This is the canopy over the flight electronics of a small folding camera drone, 100,000 a year, for dry use. Measured from the ground (z) and aft from the rotors' centre (y), it sits on a frame whose edge runs at about z 42 over the nose, climbs to 50 behind y 0 and drops to 45 at y 47; the frame has flat seats, reached from below, at (±7, -55.5, 45) and (±7.5, 40, 47.7), and the outside must run on flush from a body 53 mm wide at y -19 and 35 mm at y 0, below z 57. It guides a keyed 10 mm button at (0, -20.3), whose wider flange tops out at z 52 and which a thumb pushes 0.25 mm; it frames a light strip 2.4 mm wide on the centreline from y -9 to 33.5, and holds a 3 mm foam pad down on the barometer, which stands on a board at (-11.5, -38.5, 45.4).

Nothing loads the canopy but a thumb, so it can be thin: moulded ABS with a 0.9 mm roof and 1.0 mm sides, open below so that it draws straight off its core.

Four posts, 3 mm across at their ends, come down to the frame's seats. Each has a 0.95 mm pilot, 3.8 mm deep, for a 1.2 mm tapping screw driven from below, so no screw shows on top.

The button runs in a collar with about 0.25 mm of play all round. The collar ends at z 52.35, 0.35 mm above the flange, so that it never holds the button down; a slot in it takes the key. The light strip's opening is 2.5 x 42.6 mm, 0.05 mm clear on each side.

The foam hangs from a post that ends at z 48.4, exactly its 3 mm above the board, so that only the barometer, which stands up into it, squeezes it. That post is 5.3 mm across at its end and hollow, because a solid one would leave a sink mark in the roof.

CAD program (CadQuery, mm):

```python
"""Top cover."""

import math
import cadquery as cq

WALL = 0.9
TRIM_WALL = 1.0
DRAFT = 0.75
SIDES = (1, -1)
FAR = 150
SMALL_PILOT = 0.95
NOSE_BOW = 60
DOME_PLANS = [
    (39.0, -64.0, (18.2, -62.4, 9), (27.4, -19.0, 12), (17.4, 0.0, 5), (15.5, 49.6, 5)),
    (42.5, -63.7, (17.9, -62.1, 9), (27.2, -19.0, 12), (17.3, 0.0, 5), (15.4, 49.5, 5)),
    (46.0, -62.2, (17.2, -60.7, 8.7), (26.7, -19.1, 12), (17.1, 0.0, 5), (15.2, 49.1, 5)),
    (49.5, -58.9, (15.8, -57.6, 7.8), (25.6, -19.3, 12), (16.7, 0.1, 5), (14.7, 48.0, 5)),
    (52.5, -53.7, (13.6, -52.6, 6.5), (23.6, -19.6, 12), (15.9, 0.3, 5), (13.5, 45.9, 4.7)),
    (54.3, -49.2, (11.8, -48.3, 5.6), (21.5, -19.9, 12), (14.7, 0.6, 5), (12.0, 43.7, 4.4)),
    (55.7, -44.8, (10.2, -44.1, 5), (19.2, -20.2, 12), (13.2, 0.9, 5), (10.3, 41.5, 4)),
]
ROOF = [(-70, 50.9), (-45, 53.3), (-20, 54.9), (5, 55.3), (30, 54.4), (55, 52.0)]  # y, z on the centre line
ROOF_CROWN, ROOF_HALF = 2.5, 32
SEAM = [(-70, 43.3), (-16.5, 41.6, 8), (0.5, 49.7, 6), (46.2, 50.4, 3.5), (47.4, 45, 1.5), (60, 45)]  # cover on frame
COVER_POSTS = [(7, -55.5, 45), (7.5, 40, 47.7)]  # x, y, z of the seat
BUTTON_Y = -20.3
BUTTON_D = 10
BUTTON_SEAT = 52
BUTTON_LIFT = 0.35  # between its flange and the collar, so that it never holds the switch down
STRIP_Y = (-9, 33.5)
STRIP_W = 2.4
STUD_D = 2.8
BOARD_T = 0.8
FLIGHT_Z = 44.6
BAROMETER = (-11.5, -38.5)
FOAM_W, FOAM_T = 6, 3


def anticlockwise(corners):
    area = sum(a[0] * b[1] - b[0] * a[1] for a, b in zip(corners, [*corners[1:], corners[0]]))
    return list(corners) if area > 0 else list(corners)[::-1]


def outline(corners, plane="XY", z=0):
    """A closed wire through corners (x, y) or (x, y, radius)."""
    corners = anticlockwise(corners)
    path = cq.Workplane(plane, origin=(0, 0, z))
    for k, corner in enumerate(corners):
        before, after = corners[k - 1], corners[(k + 1) % len(corners)]
        at = start = cq.Vector(*corner[:2])
        if len(corner) > 2:
            back = (cq.Vector(*before[:2]) - at).normalized()
            on = (cq.Vector(*after[:2]) - at).normalized()
            half, r = math.acos(back.dot(on)) / 2, corner[2]
            start = at + back * (r / math.tan(half))
            middle = at + (back + on).normalized() * (r / math.sin(half) - r)
            end = at + on * (r / math.tan(half))
        path = path.lineTo(start.x, start.y) if k else path.moveTo(start.x, start.y)
        if len(corner) > 2:
            path = path.threePointArc((middle.x, middle.y), (end.x, end.y))
    return path.close()


def both_sides(half):
    """A plan from its half at +x."""
    return [*half, *[(-c[0], *c[1:]) for c in half[::-1] if c[0]]]


def inset(corners, by):
    """The same corners with each edge moved inward; by has one size for each edge."""
    corners, out = anticlockwise(corners), []
    normals = [cq.Vector(a[1] - b[1], b[0] - a[0]).normalized() for a, b in zip(corners, [*corners[1:], corners[0]])]
    for k, corner in enumerate(corners):
        m, n, d, e = normals[k - 1], normals[k], by[k - 1], by[k]
        turn = m.x * n.y - m.y * n.x
        radius = [max(corner[2] - math.copysign(1, turn) * min(d, e), 0.2)] if len(corner) > 2 else []
        out.append((corner[0] + (d * n.y - e * m.y) / turn, corner[1] + (e * m.x - d * n.x) / turn, *radius))
    return out


def hollowed(plans, wall):
    """Plans moved inward so that a sloping wall keeps its thickness."""
    out = []
    for k, (z, corners) in enumerate(plans):
        (z0, low), (z1, high) = plans[max(k - 1, 0)], plans[min(k + 1, len(plans) - 1)]
        by = []
        for i, (a, b) in enumerate(zip(corners, [*corners[1:], corners[0]])):
            j, normal = (i + 1) % len(corners), cq.Vector(a[1] - b[1], b[0] - a[0]).normalized()
            lean = sum(normal.dot(cq.Vector(*high[n][:2]) - cq.Vector(*low[n][:2])) for n in (i, j)) / 2 / (z1 - z0)
            by.append(wall * math.hypot(1, lean))
        out.append((z, inset(corners, by) if wall else corners))
    return out


def body_plan(row):
    return row[0], both_sides([(0, row[1], NOSE_BOW), *row[2:]])


def dome(wall=0.0):
    plans = hollowed([body_plan(row) for row in DOME_PLANS], wall)
    return cq.Workplane(obj=cq.Solid.makeLoft([outline(corners, z=z).val() for z, corners in plans]))


def under_roof(wall=0.0):
    """All under the canopy's crowned top, or that much lower."""
    sections = []
    for y, z in ROOF:
        edge, top = z - wall - ROOF_CROWN, z - wall
        sections.append(
            cq.Workplane("XZ", origin=(0, y, 0))
            .moveTo(ROOF_HALF, edge)
            .threePointArc((0, top), (-ROOF_HALF, edge))
            .lineTo(-ROOF_HALF, 30)
            .lineTo(ROOF_HALF, 30)
            .close()
            .val()
        )
    return cq.Workplane(obj=cq.Solid.makeLoft(sections))


def canopy(wall=0.0):
    return dome(wall).intersect(under_roof(wall))


def post(x, y, d, z, draft):
    """A round post hanging from the roof down to z, narrowing by the draft as it goes."""
    return cq.Workplane("YX", origin=(x, y, 56)).circle(d / 2).extrude(56 - z, taper=draft)


def pilot(x, y, z, d, depth):
    """A screw's blind pilot hole up from z, with its lead-in."""
    r = d / 2
    return (
        cq.Workplane("XZ", origin=(x, y, z))
        .polyline([(0, -1), (r + 0.25, -1), (r + 0.25, 0), (r, 0.3), (r, depth), (0, depth)])
        .close()
        .revolve(360, (0, 0), (0, 1))
    )


cover = canopy().cut(dome(TRIM_WALL).intersect(under_roof(WALL)))
cover = cover.cut(outline([*SEAM, (SEAM[-1][0], -FAR), (SEAM[0][0], -FAR)], "YZ").extrude(FAR, both=True))

# screw posts, the button's collar and the foam's post
collar_z = BUTTON_SEAT + BUTTON_LIFT
posts = cq.Workplane("XY", origin=(0, BUTTON_Y, collar_z)).circle((BUTTON_D + 2.8) / 2).extrude(56 - collar_z)
for x, y, z in COVER_POSTS:
    for s in SIDES:
        posts = posts.union(post(s * x, y, STUD_D + 0.5, z, DRAFT).cut(pilot(s * x, y, z, SMALL_PILOT, 3.8)))
foam_bore = (
    cq.Workplane("XY", origin=(*BAROMETER, FLIGHT_Z))
    .circle((FOAM_W - 0.7 - 2 * WALL) / 2)
    .extrude(56 - FLIGHT_Z, taper=0.5)
)
posts = posts.union(post(*BAROMETER, FOAM_W - 0.6, FLIGHT_Z + BOARD_T + FOAM_T, 0.5).cut(foam_bore))
cover = cover.union(posts.intersect(canopy(TRIM_WALL / 2)))

button_hole = (
    cq.Workplane("XY", origin=(0, BUTTON_Y, BUTTON_SEAT - 1))
    .circle((BUTTON_D + 0.55) / 2)
    .extrude(57 - (BUTTON_SEAT - 1), taper=1)
)
keyway = (
    cq.Workplane("XY", origin=(0, BUTTON_Y + BUTTON_D / 2 + 1, BUTTON_SEAT - 1))
    .rect(1.4, 4)
    .extrude(BUTTON_LIFT + 2.1)
)
strip_slot = (
    cq.Workplane("XY", origin=(0, sum(STRIP_Y) / 2, 50))
    .rect(STRIP_W + 0.1, STRIP_Y[1] - STRIP_Y[0] + 0.1)
    .extrude(7)
)
cover = cover.cut(button_hole).cut(keyway).cut(strip_slot)

result = cover
```
